Please design the soft inside of a treatment couch's mattress. Patients of up to 210 kg lie on it for as long as an hour.

It rests on a flat aluminium panel, 564 mm wide and 1,711 mm long, whose top is 615 mm above the floor with the couch at its lowest. The panel's foot edge bows outward by 35 mm, and its two head corners are cut off, 60 mm along and 70 mm across, with rounded transitions. Holders for the side guards stand 588 mm apart, level with the mattress. A sewn cover 2 mm thick goes over the top and sides and is glued on.

The patient should get on at 750 mm or less. The panel tilts by up to about 2.5 degrees in use. One per machine, for 30 machines a year.

Foam cut from block suits 30 pieces a year; a moulded cushion would need a tool of this full length.

The plan follows the panel but stands out 1 mm all round, so the cover lies on foam and not on a metal edge. That makes it 566 mm wide and 1,713 mm long. With 2 mm of cover on each side it is 570 mm wide and leaves 9 mm to each guard holder.

I make it 58 mm thick. Covered, its top is at 615 + 60 = 675 mm, well under the 750 mm limit. The foam's grade is still to be settled by lying trials with the heaviest patient, because the foam must not press through to the panel.

The upper edge is rounded with 8 mm. Under the 2 mm cover this becomes 10 mm, which is easier on the legs of someone sitting on the edge. The underside stays flat and square on the panel.

The part in OpenSCAD (millimetres):

```openscad
/* Mattress core. z = 0 is the panel's top, y = 0 the couch's middle line; x runs toward the head end, which lies at x = -577.
The constants give the outline and edge radius of the covered mattress; the core lies one cover thickness inside. */

$fn = 96;

MATTRESS_R = 10;
MATTRESS_X = [-2257, -575];
MATTRESS_BULGE = 35;
MATTRESS_HALF = 285;
MATTRESS_T = 58;
TICKING = 2;

CORNER_R = 32;
ARC_STEPS = 64;
EDGE_STEPS = 24;

module mattress_plan(inset) {
    foot = MATTRESS_X[0];
    head = MATTRESS_X[1];
    half = MATTRESS_HALF;
    bulge_r = (half * half + MATTRESS_BULGE * MATTRESS_BULGE) / (2 * MATTRESS_BULGE);
    bulge_x = foot - MATTRESS_BULGE + bulge_r;
    bulge_a = asin(half / bulge_r);

    offset(r = CORNER_R - inset)
        offset(delta = -CORNER_R)
            polygon(concat(
                [for (i = [0 : ARC_STEPS])
                    let (a = bulge_a * (2 * i / ARC_STEPS - 1))
                    [bulge_x - bulge_r * cos(a), bulge_r * sin(a)]],
                [[head - 60, half], [head, half - 70], [head, 70 - half], [head - 60, -half]]
            ));
}

// The plan is convex, so the hull of ever smaller, taller slabs rounds the top edge.
module pad(inset) {
    edge_r = MATTRESS_R - inset;
    height = MATTRESS_T + TICKING - inset;

    hull()
        for (i = [0 : EDGE_STEPS]) {
            a = 90 * i / EDGE_STEPS;
            linear_extrude(height = height - edge_r * (1 - sin(a)))
                mattress_plan(inset + edge_r * (1 - cos(a)));
        }
}

pad(TICKING);
```
